A hand-held gimbal must screw onto any tripod with a 1/4-20 UNC screw. Design the threaded insert for its foot; 100,000 a year. The foot consists of two moulded half shells that close round the insert and can be shaped to suit it. Their floor is 1.7 mm thick with an 8.1 mm hole on the axis. Outside, the foot is flat for only 10.6 mm across and rounds up beyond. Above the foot's face there is room up to 7.9 mm. Over that lies the battery bay, with a plastic floor 1.5 mm thick and the lithium-ion cell from 12.6 mm up. Two screws pull the halves together, one on each side, and leave 14 mm between their bosses. Gimbal and phone weigh 0.57 kg, with their centre about 190 mm up. On a tripod head turned level this bends the joint with 1.1 N m. Owners tighten hard and often, outdoors.

The thread sees steel screws again and again, so it has to be metal. Brass C360 turns and taps quickly from hexagon bar, and 5 um of nickel keeps it from tarnishing.

The bar's own 12 mm hexagon stops the socket from turning in the shells, so no flats need cutting. Its corners span 13.9 mm, just inside the 14 mm between the bosses. An 8 mm neck passes the floor and leaves a shoulder on top of it.

The neck's mouth stays 0.2 mm inside the foot. The tripod's plate therefore meets the plastic first, and the screw clamps the floor between plate and shoulder. The plate bears on a ring from 8.1 to 10.6 mm across. Under the 1.1 N m this ring stays shut all round once the screw pulls with 530 N, which takes about 0.7 N m of tightening; if the neck stood proud, the socket would rock in the shells. The socket ends 7.6 mm up. With a thread right through it, a screw that stands more than 8 mm out of its plate would come out at the top, press on the battery bay's floor and could break through towards the cell. The thread therefore ends inside the brass. Its full turns, cut with a bottoming tap, reach 5.7 mm above the foot's face; above them the tap's lead of 1.5 turns narrows over the last 1.9 mm to the 5.1 mm tapping hole. Usual tripod screws, up to 5.5 mm long, clamp the foot, and a longer one jams in the brass before its plate meets the foot.

The part in OpenSCAD (millimetres):

```openscad
// Tripod socket.

$fn = 96;

WALL = 1.7;
EDGE = 0.3;
SOCKET_AF = 12;
SOCKET_NECK = 8;
SOCKET_H = 7.6;
SOCKET_D = 6.35;
SOCKET_SUNK = 0.2;
SOCKET_THREAD_TO = 5.7;  // end of the full turns
SOCKET_TAPPING = 5.1;    // tapping hole
eps = 0.01;

module hexagon(across_flats) {
    rotate(30) circle(r = across_flats / 2 / cos(30), $fn = 6);
}

// 1/4-20 UNC. Its mouth lies sunk in the foot, so a tripod's screw clamps the shells' floor under the hexagon.
// Above the full turns the bottoming tap's lead narrows to the tapping hole, so a long screw jams short of the battery bay.
module tripod_socket() {
    r = SOCKET_NECK / 2;
    difference() {
        union() {
            translate([0, 0, WALL]) linear_extrude(SOCKET_H - WALL) hexagon(SOCKET_AF);
            rotate_extrude() polygon([
                [0, SOCKET_SUNK],
                [r - EDGE, SOCKET_SUNK],
                [r, SOCKET_SUNK + EDGE],
                [r, WALL + eps],
                [0, WALL + eps]
            ]);
        }
        rotate_extrude() polygon([
            [0, 0],
            [SOCKET_D / 2, 0],
            [SOCKET_D / 2, SOCKET_THREAD_TO],
            [SOCKET_TAPPING / 2, SOCKET_H],
            [SOCKET_TAPPING / 2, SOCKET_H + eps],
            [0, SOCKET_H + eps]
        ]);
    }
}

tripod_socket();
```
